A control drawer of about 20 kg runs on ball slides under a cart's steel deck. The right-hand slide needs two supports, one behind the other, so 100 a year. Each holds the slide with one M4 screw, 268 below the deck's underside. The slide is 45 high and lies flat against the support. The front support stands against the inside of an end plate, and its screw must be 33 behind that plate's inner face; the rear one hangs from the deck alone. With the drawer pulled out 400, the front one carries 0.2 kN down and the rear one 0.1 kN up. Allow for a 100 N sideways push at the slide. Nothing may hang lower than the drawer's floor, 388 below the deck.

A sideways push is what bends this piece: 100 N at 268 mm is 27 N m. Flat bar would be limp in that direction, so I take steel angle, 40 x 40 x 4 in S235, with a section modulus of about 1,550 mm³. That gives 17 MPa, and one leg offers the flat face that the slide needs.

It is sawn square to 301, so it ends about 10 mm below the slide's lower edge. The M4 hole is 33 from the lower end and 33 from the heel. With the heel against the end plate, that puts the screw where the slide wants it. The 4 mm wall holds a thread as long as the screw is thick, enough for 0.2 kN, so no nut has to be reached behind it.

The part in CadQuery (millimetres):

```python
"""Box hanger right."""

import cadquery as cq

RAIL_H = 90
PLATE = 10
DECK_H = 500
DECK_TOP = RAIL_H + DECK_H
UNDER = DECK_TOP - PLATE
END_Y = 1785  # outer face of an end plate
BEAM_END = END_Y - PLATE
ANGLE_LEG, ANGLE_WALL = 40, 4
HANGER_DEEP = 301
BOX_FRONT, BOX_Z = -END_Y + 4, DECK_TOP - 398
SLIDE_FIXED = (37, 357)
SLIDE_FRONT = BOX_FRONT + 2
SLIDE_Z = 120
HANGER_HOLE = (BOX_Z + SLIDE_Z - UNDER + HANGER_DEEP, SLIDE_FRONT + SLIDE_FIXED[0] + BEAM_END)  # from its lower end, from its heel


def cross_hole(d, start, depth):
    """A hole from start, along y."""
    return cq.Workplane("XZ", origin=start).circle(d / 2).extrude(-depth)


def angle_bar(leg, wall, low, high):
    """An equal angle along x with its heel on the axis."""
    return (
        cq.Workplane("YZ")
        .workplane(offset=low)
        .polyline([(0, 0), (leg, 0), (leg, wall), (wall, wall), (wall, leg), (0, leg)])
        .close()
        .extrude(high - low)
    )


hanger = angle_bar(ANGLE_LEG, ANGLE_WALL, 0, HANGER_DEEP)
hanger = hanger.cut(cross_hole(4, (HANGER_HOLE[0], 0, HANGER_HOLE[1]), ANGLE_WALL))  # M4

result = hanger
```
